This part holds a tweeter's foil diaphragm and its two terminals, and lets them be changed as one unit. Datum: centre of the steel plate that it lies on.

- Dowels of 2.5 mm stand on the Y axis at 22.5 mm radius. They centre the part, but their pitch varies a little.
- The foil, 40 mm across and 0.05 mm thick, lies 2.5 mm up and is free inside 35 mm. A 40 mm ring is glued on over its rim.
- Two brass terminals lie on the X axis. Their feet, 3.6 x 0.8 mm, run from 16.3 to 30.4 mm radius with the underside 0.85 mm up. Coil leads are soldered under the inner ends. The tabs rise at 30 mm and see 53 N down and 62 N up.
- The cover leaves 32 mm radius at the plate, narrowing to 24.7 mm at 3 mm up. Along X it leaves pockets 2.8 mm high, 9 mm wide at 30 mm radius and 6 mm at 31.5. It presses on the 40 mm ring through a rubber gasket, which holds the part down.

Air warming behind the foil must escape. Steel at 80 °C; 20,000 a year.

Terminals and foil must be insulated from the steel and from each other, so the part is plastic. PBT-GF30 stays stiff at 80 °C and bears soldering close by. It is moulded over both terminals, which fixes them without another joint.

The body is a 44 mm disc, 2.5 mm thick, with a 35 mm bore whose upper edge is rounded by 0.2 mm where the foil bends. A kerb 1.5 mm high with a 40.2 mm bore centres the clamp ring. It leaves the foil 0.1 mm all round, as a jig centres that by the dowel holes while the glue cures. The terminal feet stick 1.2 mm into the bore, where the leads reach them.

Arms 7 mm wide run out to 31.5 mm. A push on a tab goes straight into the plate. A 62 N pull bends the arm at its root to about 62 × 8.3 / 7.3 = 70 MPa, to be tested.

Two ears take the dowels: one in a 2.55 mm hole, the other in a slot 0.4 mm longer along the radius, which absorbs the pitch error. A groove of 1 x 0.3 mm underneath vents the warm air.

The part in CadQuery (millimetres):

```python
"""Carrier."""

import cadquery as cq

PLAY, WIDE_PLAY = 0.2, 0.4
DOWEL_D = 2.5
DOWEL_CIRCLE = 45
DOWEL_CHAMFER = 0.25
DOWEL_PLAY = 0.05
FOIL_D = 40
FREE_OUT_D = 35
BORE_EDGE_R = 0.2
CARRIER_D, CARRIER_T, KERB_H = 44, 2.5, 1.5
ARM_W, ARM_REACH, EAR_REACH, ARM_CORNER_R = 7, 31.5, 25, 1.5
VENT_W = 1
VENT_H = 0.3
TERMINAL_R, TAB_W, TAB_T = 30, 2.8, 0.8
TAB_H, TAB_L, TAB_HOLE_D, TAB_HOLE_DOWN, TAB_CHAMFER = 10.5, 7, 1.2, 1.7, 0.5
FOOT_L, FOOT_W, FOOT_HOLE_D, FOOT_BEND_R = 13.7, 3.6, 1.5, 0.8
FOOT_H = (CARRIER_T - TAB_T) / 2
HORN_TURN = -45  # direction of the vent groove, between an arm and an ear
UP = (True, True, False)


def make_terminal():
    half = TAB_T / 2
    terminal = (
        cq.Workplane("XZ")
        .polyline([(-FOOT_L, 0), (half, 0), (half, TAB_H), (-half, TAB_H), (-half, TAB_T), (-FOOT_L, TAB_T)])
        .close()
        .extrude(FOOT_W / 2, both=True)
        .edges(cq.selectors.NearestToPointSelector((-half, 0, TAB_T)))
        .fillet(FOOT_BEND_R)
        .edges(cq.selectors.NearestToPointSelector((half, 0, 0)))
        .fillet(FOOT_BEND_R + TAB_T)
    )
    # Two shoulders stop the receptacle.
    shoulders = (
        cq.Workplane("XY", origin=(0, 0, TAB_H - TAB_L))
        .rarray(1, TAB_W + FOOT_W, 1, 2)
        .rect(TAB_T, FOOT_W)
        .extrude(TAB_L)
    )
    terminal = terminal.cut(shoulders).faces(">Z").edges("|X").chamfer(TAB_CHAMFER)
    tab_hole = (
        cq.Workplane("YZ", origin=(0, 0, TAB_H - TAB_HOLE_DOWN))
        .circle(TAB_HOLE_D / 2)
        .extrude(TAB_T, both=True)
    )
    # The carrier's plastic keys through the foot.
    foot_hole = (
        cq.Workplane("XY", origin=(-FOOT_L / 2, 0, 0))
        .circle(FOOT_HOLE_D / 2)
        .extrude(2 * TAB_T, both=True)
    )
    return terminal.cut(tab_hole).cut(foot_hole)


def carrier_body():
    fit = DOWEL_D + DOWEL_PLAY
    body = (
        cq.Workplane("XY")
        .circle(CARRIER_D / 2)
        .extrude(CARRIER_T)
        .union(cq.Workplane("XY").box(2 * ARM_REACH, ARM_W, CARRIER_T, centered=UP))
        .union(cq.Workplane("XY").box(ARM_W, 2 * EAR_REACH, CARRIER_T, centered=UP))
        .edges("|Z")
        .fillet(ARM_CORNER_R)
        .cut(cq.Workplane("XY").circle(FREE_OUT_D / 2).extrude(CARRIER_T))
        .faces(">Z")
        .edges(cq.selectors.NearestToPointSelector((0, 0, CARRIER_T)))
        .fillet(BORE_EDGE_R)
    )
    # The kerb takes the foil and the clamp ring.
    kerb = (
        cq.Workplane("XY", origin=(0, 0, CARRIER_T))
        .circle(CARRIER_D / 2)
        .circle((FOIL_D + PLAY) / 2)
        .extrude(KERB_H)
    )
    # A hole and a slot take the dowels; the slot takes up their error of pitch.
    hole = (
        cq.Workplane("XY", origin=(0, -DOWEL_CIRCLE / 2, 0))
        .circle(fit / 2)
        .extrude(CARRIER_T + KERB_H)
    )
    slot = (
        cq.Workplane("XY", origin=(0, DOWEL_CIRCLE / 2, 0))
        .slot2D(WIDE_PLAY + fit, fit, 90)
        .extrude(CARRIER_T + KERB_H)
    )
    body = (
        body.union(kerb)
        .cut(hole)
        .cut(slot)
        .faces("<Z")
        .edges()
        .filter(
            lambda e: abs(e.Center().x) < fit
            and abs(abs(e.Center().y) - DOWEL_CIRCLE / 2) < fit / 2
        )
        .chamfer(DOWEL_CHAMFER)
    )
    # A groove lets out the air that warms behind the foil.
    vent = (
        cq.Workplane("XY")
        .box(CARRIER_D - FREE_OUT_D, VENT_W, VENT_H, centered=UP)
        .translate((FOIL_D / 2, 0, 0))
        .rotate((0, 0, 0), (0, 0, 1), HORN_TURN)
    )
    return body.cut(vent)


terminal = make_terminal().translate((TERMINAL_R, 0, FOOT_H))
carrier = carrier_body().cut(terminal).cut(terminal.rotate((0, 0, 0), (0, 0, 1), 180))

result = carrier
```
